This shaft joins a drone's nose leg to its steering arm and takes every bump of the nose wheel.

Datum: steering axis, z up from the leg's top face.

- Leg: 15 thick, bore 10, with an M3 cross bolt at z −7.5 running side to side.
- Two plain bushes of bore 10. Their outer flange faces are at z 19 and 79.3.
- Steering arm: 8 thick, bore 10, just above the upper flange. A 3 mm pin crosses it fore and aft at mid-height.
- The shaft passes a 22 mm hole in the belly below the lower bush.
- Wheel axle: 221 below the datum and 19 aft. A bump gives 145 N aft and 252 N up.
- Steering torque up to 2.5 N m.
- Wet grass and grit; 40 a year.

Bending at the lower bush decides the material. The aft force acts about 245 mm below it and the upward force 19 mm behind, 40 N m together. On a journal of 9.94 mm that is about 420 MPa. Mild steel would yield, so I use 42CrMo4 bought hardened and tempered, good for 750 MPa or more.

The shaft is turned from both ends of a bar. A 16 mm collar between leg and bush carries the upward load and passes the belly hole with 3 mm to spare. Its top is at z 18.95, just under the bush's flange.

The corner at the collar's upper end sits where the bending peaks. The 0.2 mm radius that a fine turning tool leaves would raise the stress there about 2.5 times, to over 1000 MPa, and repeated bumps could crack the shaft. So a half-round groove of 1 mm radius is sunk into each face of the collar, right beside the journal and the spigot. That brings the peak down to about 700 MPa. Bush and leg still seat flat on the face outside the grooves; at the bush this is a ring 1 mm wide, which carries the 252 N at about 5 MPa.

The journal has 0.06 mm of play in the bushes. Below the collar, a 9.96 mm spigot fills the leg's full 15 mm. The cross holes are 3.1 mm for the bolt and 3 mm, reamed, for the pin. Ends are chamfered 0.5 mm to ease assembly, and zinc plating keeps off rust.

The part in build123d (millimetres):

```python
"""Steering shaft."""

from build123d import *

ADD = Mode.ADD
CUT = Mode.SUBTRACT
X, Y, Z = Vector(1, 0, 0), Vector(0, 1, 0), Vector(0, 0, 1)
THRUST_Z = 425
DECK_Z = -54
SERVO_EARS_Z = -9.5
ARM_T = 3
LEG = 15
LEG_TOP = 296
STEER_ARM_T = 8
BUSH_PLAY = 1.2
STEER_HOUSING_Z = (-109, DECK_Z - SERVO_EARS_Z + ARM_T - STEER_ARM_T - BUSH_PLAY)


def at(point, way=Z, x=None):
    """A place whose z points along way."""
    return Location(Plane(point, z_dir=way) if x is None else Plane(point, x_dir=x, z_dir=way))


def boss(places, d, z0, z1, mode=ADD):
    """A cylinder from z0 to z1 at each place."""
    places = [places] if isinstance(places, Location) else places
    add([Solid.make_cylinder(d / 2, abs(z1 - z0), Plane(p * Pos(0, 0, min(z0, z1)))) for p in places], mode=mode)


def bore(places, d, z0, z1):
    boss(places, d, z0, z1, CUT)


def spanwise(y, z):
    return at((0, y, z), X)


def lengthwise(x, z):
    return at((x, 0, z), Y)


LEG_BORE, LEG_BOLT_HOLE = 10, 3.1
SHAFT_COLLAR = STEER_HOUSING_Z[0] - 1 + THRUST_Z - LEG_TOP - 0.05  # heights over the leg's top face
STEER_ARM_Z = STEER_HOUSING_Z[1] + BUSH_PLAY + THRUST_Z - LEG_TOP
SHAFT_TOP = STEER_ARM_Z + STEER_ARM_T
SHAFT_DIAMETERS = (16, 9.94, LEG_BORE - 0.04)
GROOVE_R = 1  # half-round grooves in the collar's faces, which ease the stress in its corners

collar, journal, spigot = (d / 2 for d in SHAFT_DIAMETERS)
with BuildPart() as shaft:
    with BuildSketch(Plane.XZ):
        with BuildLine():
            Polyline((journal, SHAFT_COLLAR), (journal, SHAFT_TOP - 0.5), (journal - 0.5, SHAFT_TOP), (0, SHAFT_TOP),
                     (0, -LEG), (spigot - 0.5, -LEG), (spigot, 0.5 - LEG), (spigot, 0))
            ThreePointArc((spigot, 0), (spigot + GROOVE_R, GROOVE_R), (spigot + 2 * GROOVE_R, 0))
            Polyline((spigot + 2 * GROOVE_R, 0), (collar, 0), (collar, SHAFT_COLLAR), (journal + 2 * GROOVE_R, SHAFT_COLLAR))
            ThreePointArc((journal + 2 * GROOVE_R, SHAFT_COLLAR), (journal + GROOVE_R, SHAFT_COLLAR - GROOVE_R), (journal, SHAFT_COLLAR))
        make_face()
    revolve(axis=Axis.Z)
    bore(spanwise(0, -LEG / 2), LEG_BOLT_HOLE, -10, 10)
    bore(lengthwise(0, STEER_ARM_Z + STEER_ARM_T / 2), 3, -10, 10)

result = shaft.part
```
